We need the left half of the bent arm that links the yaw and roll axes of a drone's gimbal. x runs aft and z up from the pitch axis; the halves meet at y = 0.

Above, the yaw hub comes down at x = 16: an 18 mm neck from z = 89 to 85, a 22 mm collar under it, and a 2 mm key pin at x = 3.8. Behind, the roll motor lies along z = 0. It starts at x = 86, is 34 mm in diameter and 26 mm long, and has a 35.2 mm bead from x = 96 to 97.5 with a flat underneath. Both are bonded into your half. The right half's M2 screws enter you by 5 mm at (41, 79) and (99, 25).

Yoke and camera weigh 0.67 kg and hang near x = 0; a landing triples that. Under you they sweep 73 mm round the roll axis near x = 0 and 69 mm as far back as x = 66, narrowing to 43 mm at x = 85. Eight wires pass inside. Yearly need: 20,000.

The arm must reach over and behind everything that rolls, so it is a knee: level from the yaw hub, sloping down, then upright into the roll motor. Its underside is at about z = 74, just clear of the sweep.

Three times 0.67 kg is 19.7 N. At the upright leg, 103 mm behind the load, that makes 2.0 N·m. The closed leg is a 15 × 26 mm box with 1.5 mm walls; even if one half worked alone it would see about 7.5 MPa, and the thinner level part about 7 MPa. The box is there for stiffness and for the wires.

I die-cast the half in A380, drawn sideways from y = 0, with two M2 threads tapped afterwards. The split runs through both axes, so hub and motor are laid in from the side, and wired, before the right half closes.

A 38 mm half-can holds the motor; a groove and a key take its bead and flat. At the top a round end 38 mm across encloses the hub's collar, and a web grips the neck, with a notch for the key pin.

CAD program (FreeCAD, mm):

```python
"""Yaw arm left."""

import math
import FreeCAD as App
import Part
from FreeCAD import Vector

DRAFT, CAST_DRAFT = 1.0, 1.5
CAST_WALL = 1.5
GLUE_GAP = 0.1
PITCH = 0.4  # ISO metric coarse, M2
YAW_OFFSET = 16
YAW_FACE = 89
ROLL_FACE = 86
CAN_D = 38
CAN_L = 28
YAW_ARM_W = 26
YAW_ARM_SCREWS = [(41, 79), (99, 25)]
HALF_BOSS_D = 6.4
CAMERA_L = 106
HUB_NECK_D = 18
HUB_NECK_L = 4
KEY_R = 12.2
HOUSING_D = 34
WEB_Z = (10, 11.5)
ALONG_Y = App.Placement(Vector(0, 0, 0), App.Rotation(Vector(1, 0, 0), 90))


def span(x0, x1, y0, y1):
    return [(x0, y0), (x1, y0), (x1, y1), (x0, y1)]


def outline(points, r=0, inset=0):
    """The wire through the counterclockwise points, set in by inset, its corners rounded to r."""
    points = [Vector(x, y, 0) for x, y in points]
    corners = []
    for before, p, after in zip(points[-1:] + points, points, points[1:] + points[:1]):
        u, v = (p - before).normalize(), (after - p).normalize()
        turn = math.atan2(u.cross(v).z, u.dot(v))
        q = p + Vector(0, 0, 1).cross(u + v) * (inset / (1 + u.dot(v)))
        radius = max(r - inset * math.copysign(1, turn), 0.4) if r else 0
        reach = radius * math.tan(abs(turn) / 2)
        middle = q + (v - u).normalize() * (radius * (1 / math.cos(turn / 2) - 1))
        corners.append((q - u * reach, middle, q + v * reach))
    edges = []
    for corner, following in zip(corners, corners[1:] + corners[:1]):
        if r:
            edges.append(Part.Arc(*corner).toShape())
        edges.append(Part.LineSegment(corner[2], following[0]).toShape())
    return Part.Wire(edges)


def lean(height, draft):
    return abs(height) * math.tan(math.radians(draft))


def tiers(points, levels, r=0):
    """Loft of one outline through levels of (height, inset)."""
    wires = []
    for z, inset in levels:
        wire = outline(points, r, inset)
        wire.Placement = ALONG_Y * App.Placement(Vector(0, 0, z), App.Rotation())
        wires.append(wire)
    return Part.makeLoft(wires, True, True)


def turned(profile, at):
    """A profile of (radius, height) revolved about the z axis of a placement."""
    points = [Vector(x, 0, z) for x, z in profile + profile[:1]]
    solid = Part.Face(Part.makePolygon(points)).revolve(Vector(0, 0, 0), Vector(0, 0, 1), 360)
    return solid.transformed(at.toMatrix())


YAW_PLANE = App.Placement(Vector(YAW_OFFSET, 0, YAW_FACE), App.Rotation())
ROLL_PLANE = App.Placement(Vector(ROLL_FACE, 0, 0), App.Rotation(Vector(1, 0, 1), 180))
NECK_WEB = 0.25 - HUB_NECK_L
KEY_NOTCH = 2.2


def motor_can(at):
    r = CAN_D / 2
    return turned([(0, 0.6), (r - 0.5, 0.6), (r, 1.2), (r, CAN_L - 2.4), (r - 1.8, CAN_L - 0.6), (1.2, CAN_L), (0, CAN_L)], at)


def motor_room(arm, at):
    """The seat of a cartridge, with a keyed groove for its bead."""
    r, (web, back) = (HOUSING_D + GLUE_GAP) / 2, WEB_Z
    room = turned([(0, 0), (r, 0), (r, web - 0.15), (r + 0.7, web - 0.1), (r + 0.7, back + 0.1), (r, back + 0.15), (r, CAN_L - 2.2), (1.2, CAN_L - 1.6), (0, CAN_L - 1.6)], at)
    key = Part.makeBox(back - web + 1, 10.4, 0.98, Vector(ROLL_FACE + web - 0.5, -5.2, -r - 1))
    return arm.cut(room).fuse(key).removeSplitter()


def puck(at, r, depth, wall=0):
    """The round end of a link on a cartridge's output."""
    return turned([(0, -wall), (r - wall - 0.6, -wall - 0.5), (r - wall, -wall - 1.2), (r - wall, wall + 2 - depth), (r - wall - 1.5, wall + 0.5 - depth), (1.2, wall - depth), (0, wall - depth)], at)


def seat_web(reach, width):
    """A drafted web in a shell's hollow, from the parting to the far wall."""
    points = span(YAW_OFFSET - width / 2, YAW_OFFSET + width / 2, YAW_FACE + reach, YAW_FACE)
    return tiers(points, [(0, 0), (CAMERA_L / 2, lean(CAMERA_L / 2, -DRAFT))])


def hub_seat(arm):
    """The bore that closes round a hub's neck, and the notch for its key pin."""
    z = YAW_FACE - HUB_NECK_L
    bore = Part.makeCylinder((HUB_NECK_D + GLUE_GAP) / 2, HUB_NECK_L + 1, Vector(YAW_OFFSET, 0, z))
    notch = Part.makeCylinder(KEY_NOTCH / 2, HUB_NECK_L + 1, Vector(YAW_OFFSET - KEY_R, 0, z))
    return arm.cut(bore).cut(notch)


def close_half(arm, spots, height):
    """Keeps one half of a hollow link, with its screw bosses."""
    arm = arm.cut(Part.makeBox(400, 100, 400, Vector(-200, 0, -200))).removeSplitter()
    r, length = HALF_BOSS_D / 2, height - 1
    for x, z in spots:
        arm = arm.fuse(Part.makeCone(r, r + lean(length, CAST_DRAFT), length, Vector(x, 0, z), Vector(0, -1, 0)))
    return arm.removeSplitter()


def tapped(arm, spots, size, length):
    """Cuts tapped holes from the parting."""
    r, depth = (size - PITCH) / 2, length + 3 * PITCH
    for x, z in spots:
        at = App.Placement(Vector(x, 0, z), ALONG_Y.Rotation)
        arm = arm.cut(turned([(0, -0.5), (r, -0.5), (r, depth), (0, depth + 0.6 * r)], at))
        arm = arm.cut(Part.makeCylinder(size / 2, length + 0.5, Vector(x, 0.5, z), Vector(0, -1, 0)))
    return arm


half, top, back = YAW_ARM_W / 2, YAW_FACE - 1.6, ROLL_FACE + CAN_L - 3.8
knee = [(YAW_OFFSET, 75), (70, 75), (95, 47), (95, 0), (back, 0), (back, 52), (77, top), (YAW_OFFSET, top)]

arm = tiers(knee, [(0, 0), (half - 1.5, 0.3), (half, 1.8)], 5)
arm = arm.fuse(puck(YAW_PLANE, CAN_D / 2, 15)).removeSplitter()
arm = arm.fuse(motor_can(ROLL_PLANE)).removeSplitter()

hollow = tiers(knee, [(0, CAST_WALL), (half - 2.3, CAST_WALL + 0.4), (half - CAST_WALL, 2.7)], 5)
hollow = hollow.fuse(puck(YAW_PLANE, CAN_D / 2, 15, CAST_WALL)).removeSplitter()
hollow = hollow.cut(seat_web(NECK_WEB, 29))
arm = arm.cut(hollow)

arm = motor_room(arm, ROLL_PLANE)
arm = hub_seat(arm)
arm = close_half(arm, YAW_ARM_SCREWS, half)
arm = tapped(arm, YAW_ARM_SCREWS, 2, 6)

result = arm.removeSplitter()
Part.show(result)
```
